A wheel's axle screw must be out of a toddler's reach, yet an adult must be able to get at it. Datum: the wheel's middle on its axis; z outward, in mm.

- Hub: a cup with an inner radius of 57.4 and its rim at z = 17. Six ribs, 1.7 thick, offer seats at z = 13 from radius 51 outward; inside radius 21 they stand only to z = 10.
- Midway between the ribs stand six springy fingers. Each has a barb 5.6 wide with a square underside at z = 6, reaching from radius 15.5 out to 16.8.
- The axle screw's head reaches z = 17.2.
- Must stay on under a 90 N pull, and not turn on the hub.
- No edge that a small finger can lift; openings under 5.
- Tools must open in two halves, without slides.
- 120,000 a year.

Holding on and coming off pull against each other, so the catches are square and release only with a tool. It is a polypropylene dome 2 mm thick, moulded in one piece.

A skirt of 17 mm inner radius carries six catches, 1.2 mm deep. They slip past the fingers and overlap the barbs by 1 mm. A 90 N pull on six faces of 5.6 x 1 mm is 2.7 MPa.

Above each catch a slot about 3 mm wide runs through the dome. It lets a two-part mould form the catch, and lets a screwdriver push the finger back. A notch 6 mm wide in the edge gives the adult a place to lift.

The edge, of 57 mm radius, rests on the ribs and ends 2 mm inside the rim, where a small finger cannot get under it. Notches in the skirt drop over the ribs, which line up the catches and stop it turning. The dome rises to z = 21.5, clearing the screw's head by 2.3 mm.

The part in FreeCAD (millimetres):

```python
"""Hub cover."""

from math import asin, cos, radians, sin, tan

import FreeCAD as App
import Part
from FreeCAD import Vector

RIM_R, HUB_W = 60, 34
LAND = 0.6
DRAFT, FINE_DRAFT, SHUT_OFF = 1, 0.6, 3
RIBS, RIB_T, RIB_LOW = 6, 2.3, 10  # the ribs are the spokes that carry the rim
CATCH_Z = 6
SKIRT_R, SKIRT_T, SKIRT_END, SNAP_PLAY = 17, 1.5, 3, 0.2
CATCH, CATCH_W, SLOT_R, SLOT_W = 1.2, 7, 15, 8  # square catches in the skirt, each under a slot in the dome
PRY_W, PRY_DEPTH = 6, 2  # notch for a screwdriver in the cover's edge
COVER_TOP = 21.5
COVER_R, COVER_T, COVER_SEAT, COVER_LAND = 57, 2, 13, 3
HUB_FACE = -HUB_W / 2

ORIGIN, AXLE = Vector(0, 0, 0), Vector(0, 0, 1)


def lean(height, angle=DRAFT):
    return height * tan(radians(angle))


def polygon_face(points):
    return Part.Face(Part.makePolygon(points + points[:1]))


def blade(profile, width, draft, curved=True, at=HUB_FACE):
    """A blade of that (r, z) profile on +x, straight or curved round the axle, so wide at z = at and thinning upward."""
    foot, top = (width / 2 - lean(z - at, draft) for z in (HUB_FACE, COVER_TOP))
    if curved:
        # half a turn, from -y through +x to +y
        piece = polygon_face([Vector(0, -r, z) for r, z in profile]).revolve(ORIGIN, AXLE, 180)
    else:
        piece = polygon_face([Vector(r, -width, z) for r, z in profile]).extrude(Vector(0, 2 * width, 0))
    sides = polygon_face([
        Vector(0, -foot, HUB_FACE),
        Vector(0, foot, HUB_FACE),
        Vector(0, top, COVER_TOP),
        Vector(0, -top, COVER_TOP),
    ]).extrude(Vector(RIM_R, 0, 0))
    return piece.common(sides)


def cover_slot():
    """The room over one catch, open through the dome. A screwdriver pushed down it frees the hub's finger."""
    high = COVER_TOP - CATCH_Z
    profile = [(SLOT_R, CATCH_Z), (SKIRT_R, CATCH_Z), (SKIRT_R + lean(high), COVER_TOP), (SLOT_R - lean(high, SHUT_OFF), COVER_TOP)]
    return blade(profile, SLOT_W, -SHUT_OFF, at=CATCH_Z)


def cover_shell():
    edge = COVER_SEAT + COVER_T
    rise = COVER_TOP - edge
    dome = (COVER_R**2 + rise**2) / (2 * rise)
    inner = dome - COVER_T
    centre = COVER_TOP - dome
    under, outside = COVER_TOP - COVER_T, SKIRT_R + SKIRT_T
    catch = [(SKIRT_R - CATCH, CATCH_Z), (SKIRT_R - CATCH, CATCH_Z - LAND), (SKIRT_R + SNAP_PLAY, SKIRT_END), (SKIRT_R + SNAP_PLAY, CATCH_Z)]
    notch = [(SLOT_R, 0), (outside + 1, 0), (outside + 1, RIB_LOW + LAND), (SLOT_R, RIB_LOW + LAND)]

    def on_arc(radius, angle):
        """The point of a dome arc at that angle from the axle."""
        return Vector(radius * sin(angle), 0, centre + radius * cos(angle))

    def skirt_meets_dome(r, draft):
        """The angle at which a skirt wall, r from the axle at its end, runs into the dome's underside."""
        a = radians(draft)
        return a + asin((r * cos(a) - (SKIRT_END - centre) * sin(a)) / inner)

    skirt_in = skirt_meets_dome(SKIRT_R, -FINE_DRAFT)
    skirt_out = skirt_meets_dome(outside, FINE_DRAFT)
    inner_end = (COVER_R - COVER_LAND - COVER_T) / dome
    top_end = asin(COVER_R / dome)

    middle_under = Part.Arc(Vector(0, 0, under), on_arc(inner, skirt_in / 2), on_arc(inner, skirt_in))
    skirt = Part.makePolygon([
        on_arc(inner, skirt_in),
        Vector(SKIRT_R, 0, SKIRT_END),
        Vector(outside, 0, SKIRT_END),
        on_arc(inner, skirt_out),
    ])
    outer_under = Part.Arc(on_arc(inner, skirt_out), on_arc(inner, (skirt_out + inner_end) / 2), on_arc(inner, inner_end))
    rim = Part.makePolygon([
        on_arc(inner, inner_end),
        Vector(COVER_R - COVER_LAND, 0, COVER_SEAT),
        Vector(COVER_R, 0, COVER_SEAT),
        Vector(COVER_R, 0, edge),
    ])
    dome_top = Part.Arc(Vector(COVER_R, 0, edge), on_arc(dome, top_end / 2), Vector(0, 0, COVER_TOP))
    axis = Part.LineSegment(Vector(0, 0, COVER_TOP), Vector(0, 0, under))
    outline = Part.Wire(
        [middle_under.toShape()]
        + skirt.Edges
        + [outer_under.toShape()]
        + rim.Edges
        + [dome_top.toShape(), axis.toShape()]
    )
    cover = Part.Face(outline).revolve(ORIGIN, AXLE, 360)

    catch_blade = blade(catch, CATCH_W, -SHUT_OFF, at=CATCH_Z)
    for i in range(RIBS):
        cover = cover.fuse(catch_blade.rotated(ORIGIN, AXLE, i * 360 / RIBS))

    # notches over the hub's ribs line the catches up and stop it turning
    notch_blade = blade(notch, RIB_T, DRAFT, curved=False, at=RIB_LOW)
    for i in range(RIBS):
        cover = cover.cut(notch_blade.rotated(ORIGIN, AXLE, (i + 0.5) * 360 / RIBS))

    slot = cover_slot()
    for i in range(RIBS):
        cover = cover.cut(slot.rotated(ORIGIN, AXLE, i * 360 / RIBS))
    cover = cover.removeSplitter()

    pry = Part.makeBox(
        2 * PRY_DEPTH, PRY_W, 4 * COVER_T,
        Vector(-COVER_R - PRY_DEPTH, -PRY_W / 2, COVER_SEAT - 2 * COVER_T),
    )
    return cover.cut(pry)


result = cover_shell()
Part.show(result)
```
